A steel control panel, 263 mm wide and from z 1.2 to 184.8, shows six bare post ends (x 10/98, z 29/73/151) and needs a clean face that oily fingers can touch all day and that also holds the counter's window from the front. With x from the panel's middle, the face must let through key caps of 11.5 x 9.5 mm that rise 2 mm above the steel (x 31/54/77, z 37/65), a pilot light in a 3.4 mm hole (31, 48), a rocker switch with a body of 22 x 28 under a rim of 25 x 31 (-73, 50), and a button with a stem of 16 under a rim of 18, in a 16.2 mm hole (-28, 50); the window, 70 x 26, lies in the steel at (54, 129). A keypad plate, 66 x 47 and 0.5 mm thick, is glued on the face round the keys. It belongs to a benchtop crimping press for indoor use, built 600 times a year.

What is wanted is a skin, with no strength of its own. Self-adhesive polyester film, 0.3 mm thick, withstands oil and wiping, and it leaves 1.7 mm of each key cap standing out, or 1.2 mm above the keypad plate. It is cut by laser, so the many openings need no tool.

The film measures 252 x 172 mm, with corners of 16 mm. It covers all six post ends and stops about 5 mm or more short of the panel's edges.

Its opening for the counter is 66 x 22 mm, smaller than the window. The 2 mm of film that overlaps all round is what the window is glued to. At the rocker it does the opposite: the opening is 23.2 x 29.2, so film that is stuck on slightly askew does not get in the switch's way, and the rim still hides the edge by 0.9 mm. The keys have 0.3 mm all round.

At the button the film's hole is 16.8 mm, which is 0.4 mm clear of the stem all round. A hole of 16.2 mm like the steel's would leave only 0.1 mm, and film that sits 0.3 mm off would get in the way. The button's rim still hides the edge by 0.6 mm.

CAD program (build123d, mm):

```python
"""Panel overlay, drawn lying flat: y is the height that the brief calls z, and the glued back is z = 0."""

from build123d import *

OVERLAY, OVERLAY_R, OVERLAY_Z, OVERLAY_T = (252, 172), 16, 92, 0.3
WINDOW, WINDOW_AT = (66, 22), (54, 129)
KEYPAD_AT = (54, 51)
KEY_CAP = (11.5, 9.5)
KEY_PITCH = (23, 28)
KEYS = [(KEYPAD_AT[0] + i * KEY_PITCH[0], KEYPAD_AT[1] + j * KEY_PITCH[1] / 2) for j in (1, -1) for i in (-1, 0, 1)]
PILOT_AT, PILOT_HOLE = (31, 48), 3.4
ROCKER_HOLE = (22, 28)
ROCKER_AT = (-73, 50)
LAMP_BUTTON_AT = (-28, 50)
LAMP_BUTTON_HOLE = 16.2
X, Y, Z = (1, 0, 0), (0, 1, 0), (0, 0, 1)
CUT = Mode.SUBTRACT


def pad(sketch, axis, span, mode=Mode.ADD):
    """Extrudes a sketch over a span of an axis."""
    plane = {X: Plane.YZ.offset(min(span)), Y: Plane.XZ.offset(-min(span)), Z: Plane.XY.offset(min(span))}[axis]
    extrude(plane * sketch, abs(span[1] - span[0]), dir=axis, mode=mode)


def circles(d, places=((0, 0),)):
    with BuildSketch() as sketch:
        with Locations(*places):
            Circle(d / 2)
    return sketch.sketch


def rectangles(size, places=((0, 0),), radius=0, grow=0):
    with BuildSketch() as sketch:
        with Locations(*places):
            Rectangle(size[0] + grow, size[1] + grow)
        if radius:
            fillet(sketch.vertices(), radius)
    return sketch.sketch


def drill(d, axis, span, places=((0, 0),)):
    pad(circles(d, places), axis, span, CUT)


def key_openings(axis, span):
    pad(rectangles(KEY_CAP, KEYS, 1, grow=0.6), axis, span, CUT)
    drill(PILOT_HOLE, axis, span, [PILOT_AT])


def panel_openings(axis, span, window_grow, rocker_grow, button_grow):
    key_openings(axis, span)
    pad(rectangles(WINDOW, [WINDOW_AT], 1, grow=window_grow), axis, span, CUT)
    pad(rectangles(ROCKER_HOLE, [ROCKER_AT], grow=rocker_grow), axis, span, CUT)
    drill(LAMP_BUTTON_HOLE + button_grow, axis, span, [LAMP_BUTTON_AT])


with BuildPart() as overlay:
    pad(rectangles(OVERLAY, [(0, OVERLAY_Z)], OVERLAY_R), Z, (0, OVERLAY_T))
    panel_openings(Z, (0, OVERLAY_T), 0, 1.2, 0.6)

result = overlay.part
```
